- Clamps the inner ring of a robot column's main bearing, and passes the arm's weight, about 1 kN, down into that ring.
- Datum: the ring's upper face. The ring has a bore of 170 mm and ends at Ø184.4; the parts outside that stand still.
- The column has an M170 x 1.5 thread here, up to 10.5 mm above the datum.
- A fixed cover leaves a room of Ø196, 12 mm high.
- It reaches its place over a head of Ø167.85, a painted tube of Ø166 and a seal's land of Ø168, and must be tightened from above, with no access from the side.
- Greasy, closed surroundings; undone only when the pedestal is opened.
- Yearly need: 400.

A ring with a thread is lathe work, so I turn it from hollow C45 bar and blacken it.

The lower face ends at Ø184, just inside the inner ring's Ø184.4. From there a bevel rises 2 mm to the full Ø192, so the nut can't rub on the bearing's fixed parts. Ø192 leaves 2 mm all round in the cover, and a height of 10 mm leaves 2 mm above. With 1 mm chamfers at both ends, about five full turns of thread carry the weight, which is light work for them.

As only the top can be reached, it has four blind holes for a face spanner, Ø5 and 6 mm deep, on Ø181. That circle is midway between thread and rim, with 3 mm of metal on either side.

Nothing in the nut's shape keeps it from working loose as the arm swings to and fro. So I have both threads degreased and set with medium threadlocker, a drop at each of four places; all round, it would hold too hard for the face spanner. Whoever undoes the nut cleans the threads and sets them afresh.

The part in CadQuery (millimetres):

```python
"""Column nut."""

import cadquery as cq

LEAD = 0.5  # chamfer of a square corner that names no size of its own

COLUMN_BEARING_BORE = 170
COLUMN_NUT_D = 192
COLUMN_NUT_H = 10
BORE_LEAD = 1

bore_r = COLUMN_BEARING_BORE / 2
nut_r = COLUMN_NUT_D / 2

# M170 x 1.5 in its bore, set with a drop of medium threadlocker at each of four places
column_nut = (
    cq.Workplane("XZ")
    .polyline(
        [
            (bore_r + BORE_LEAD, 0),
            (nut_r - 4, 0),
            (nut_r, 2),
            (nut_r, COLUMN_NUT_H - LEAD),
            (nut_r - LEAD, COLUMN_NUT_H),
            (bore_r + BORE_LEAD, COLUMN_NUT_H),
            (bore_r, COLUMN_NUT_H - BORE_LEAD),
            (bore_r, BORE_LEAD),
        ]
    )
    .close()
    .revolve(360, (0, 0), (0, 1))
)

# for a face spanner
spanner_holes = (
    cq.Workplane("XY", origin=(0, 0, COLUMN_NUT_H))
    .polarArray((COLUMN_BEARING_BORE + COLUMN_NUT_D) / 4, 0, 360, 4)
    .circle(5 / 2)
    .extrude(-6)
)

result = column_nut.cut(spanner_holes)
```
